- Encloses the top and both ends of a wafer pre-aligner's box. It is wiped with alcohol in a cleanroom and carries no other part.
- Datum: middle of the base's underside, x to the right from the connector side, y rearward.
- Base: 285 x 155 x 6.35. Shelf bolts with 7 mm heads at (±138.75, ±73.75) must stay reachable.
- Walls: tops at z 140.8, M3 threads at x 0 and ±103.5, y ±73.5. Their end faces, x ±116.5 to ±128, lie at y -75.4 in front, with M3 at x ±123.3, z 18.5 and 128.3, and at y 74.6 behind.
- Passing through the top: a lift sleeve, 83 across, at (65.5, 0), and a sensor pedestal, 62 x 44, at (-97, 0).
- A rear fan draws about 2.5 l/s (estimate) in through the right end. No drive air may rise to the wafer at z 171.
- Quantity: 150 a year.

One 1.2 mm sheet of 304 makes the top, both ends and the wings that wrap round onto the walls. It is laser-cut and folded, and the four seams under the top are TIG welded. Bare stainless stands alcohol and has no coating to wear off.

The corners are clipped by 12 mm. Square ones would cover the shelf bolts; clipped, they clear the 7 mm heads by 0.3 mm.

The round opening is 85 mm, which leaves a 1 mm gap round the moving sleeve. The pedestal's opening leaves 0.5 mm.

Air enters through 17 slots, 3.2 mm wide, in the right end. They give about 37 cm², so 2.5 l/s passes at no more than 0.7 m/s. The highest ends at z 90, 81 mm below the wafer. Two small openings sit beside them.

The wings are screwed to the front wall only. Behind, 0.8 mm of play takes up errors in folding.

The model, in build123d:

```python
"""Cover. One sheet: the ends fold down from the top, and their wings fold round the corners. The four seams under the top are TIG welded and dressed."""

import math
from build123d import *

PLATE = 6.35
SHEET = 1.2
BASE_W = 155
TOP_Z = 142
WALL_L, WALL_T, WALL_H = 233, 8, TOP_Z - SHEET
WALL_Y = BASE_W / 2
REBATE = 2.1
FRAME_SCREW_X = (-103.5, 0, 103.5)
TOP_SCREW_Y = WALL_Y - WALL_T / 2
COVER_X, COVER_Y, COVER_CLIP, BEND_R = 142.5, WALL_Y - REBATE + SHEET, 12, 2
COVER_GAP = 0.6
COVER_EDGE_X, COVER_Z = WALL_L / 2 + COVER_GAP, PLATE + COVER_GAP
FOLD_R, FOLD_RELIEF, SEAM_GAP = BEND_R + SHEET, 0.8, 0.2
END_W = 2 * (COVER_Y - COVER_CLIP - FOLD_R * math.tan(math.radians(22.5)))  # the flat of each end, between its wings
COVER_SCREW_X, COVER_SCREW_Z, COVER_HOLE_D = 123.3, (18.5, 128.3), 3.8
VENTS, TALL_VENTS, VENT_PITCH, VENT_W = 17, 10, 6.2, 3.2
VENT_Z, TALL_VENT_Z, SHORT_VENT_Z = 11, 90, 65.5
PEEP_Y, PEEP_Z, PEEP_L, PEEP_W = (30, 53.5), 75.5, 6, 3.4
AXIS_X = 65.5
HUB_OPENING = 85
PEDESTAL_X = -97
PEDESTAL_L = 62
PEDESTAL_W = 44
UP = (0, 0, 1)
RIGHT = (1, 0, 0)
BACK = (0, 1, 0)
FRONT = (0, -1, 0)
STANDS, HANGS = (Align.CENTER, Align.CENTER, Align.MIN), (Align.CENTER, Align.CENTER, Align.MAX)


def at(x, y, z, way=UP):
    """A place whose z axis points the given way."""
    return Location(Plane((x, y, z), x_dir=BACK if way[0] else RIGHT, z_dir=way))


def on(points, z, way=UP):
    return [at(x, y, z, way) for x, y in points]


def drill(places, d, depth):
    with Locations(*places):
        Cylinder(d / 2, depth, align=HANGS, mode=Mode.SUBTRACT)


def outline(points, plane=Plane.XY, radius=0):
    with BuildSketch(plane) as sketch:
        with BuildLine():
            Polyline(*points, close=True)
        make_face()
        if radius:
            fillet(sketch.vertices(), radius)
    return sketch.sketch


def pad(x, y, z, length, width, radius):
    """A level rectangle with round corners."""
    with BuildSketch(Plane.XY.offset(z)) as sketch:
        with Locations((x, y)):
            if 2 * radius == width:
                SlotOverall(length, width)
            else:
                RectangleRounded(length, width, radius)
    return sketch.sketch


def cover_plan(inset=0):
    x, y, clip = COVER_X - inset, COVER_Y - inset, COVER_CLIP - inset * (2 - math.sqrt(2))
    half = [(x - clip, -y), (x, clip - y), (x, y - clip), (x - clip, y)]
    return outline(half + [(-u, -v) for u, v in half], radius=FOLD_R - inset)


TOP_SCREWS = [(x, side * TOP_SCREW_Y) for side in (-1, 1) for x in FRAME_SCREW_X]
END_SCREWS = [at(end * COVER_SCREW_X, -COVER_Y, z, FRONT) for end in (-1, 1) for z in COVER_SCREW_Z]
VENT_SLOTS = [(VENT_PITCH * (k - (VENTS - 1) / 2), TALL_VENT_Z if k < TALL_VENTS else SHORT_VENT_Z) for k in range(VENTS)]  # y, top

with BuildPart() as part:
    extrude(cover_plan(), TOP_Z, dir=UP)
    extrude(cover_plan(SHEET), WALL_H, dir=UP, mode=Mode.SUBTRACT)
    split(bisect_by=Plane.XY.offset(COVER_Z))
    Box(2 * COVER_EDGE_X, BASE_W, WALL_H, align=STANDS, mode=Mode.SUBTRACT)
    with Locations((0, 0, WALL_H - SEAM_GAP)):
        Box(2 * COVER_X, BASE_W, SEAM_GAP, align=STANDS, mode=Mode.SUBTRACT)  # the root gap of the seams
    with Locations(*[Rot(Z=angle) * at(COVER_X - FOLD_R, 0, TOP_Z - FOLD_R, FRONT) for angle in (0, 180)]):  # the axes of the two folds
        quadrant = (Align.MIN, Align.MIN, Align.CENTER)
        Box(FOLD_R, FOLD_R, END_W, align=quadrant, mode=Mode.SUBTRACT)
        with Locations((0, BEND_R)):
            Box(FOLD_R, SHEET, BASE_W, align=quadrant, mode=Mode.SUBTRACT)
        Cylinder(FOLD_R, END_W - 2 * FOLD_RELIEF, 90, align=quadrant)
        Cylinder(BEND_R, END_W, 90, align=quadrant, mode=Mode.SUBTRACT)
    with BuildSketch(Plane.YZ):  # a relief at each end of a fold
        with Locations(*[(side * (END_W - FOLD_RELIEF) / 2, TOP_Z - FOLD_R) for side in (-1, 1)]):
            SlotOverall(2 * FOLD_RELIEF, FOLD_RELIEF, rotation=90)
    extrude(amount=COVER_X, both=True, mode=Mode.SUBTRACT)
    drill([at(AXIS_X, 0, TOP_Z)], HUB_OPENING, SHEET)
    drill(on(TOP_SCREWS, TOP_Z) + END_SCREWS, COVER_HOLE_D, SHEET)
    extrude(pad(PEDESTAL_X, 0, WALL_H, PEDESTAL_L + 1, PEDESTAL_W + 1, 3.5), SHEET, mode=Mode.SUBTRACT)
    with BuildSketch(Plane.YZ.offset(COVER_X)):
        for y, top in VENT_SLOTS:
            with Locations((y, (VENT_Z + top) / 2)):
                SlotOverall(top - VENT_Z, VENT_W, rotation=90)
        with Locations(*[(y, PEEP_Z) for y in PEEP_Y]):
            SlotOverall(PEEP_L, PEEP_W)
    extrude(amount=-SHEET, mode=Mode.SUBTRACT)

result = part.part
```
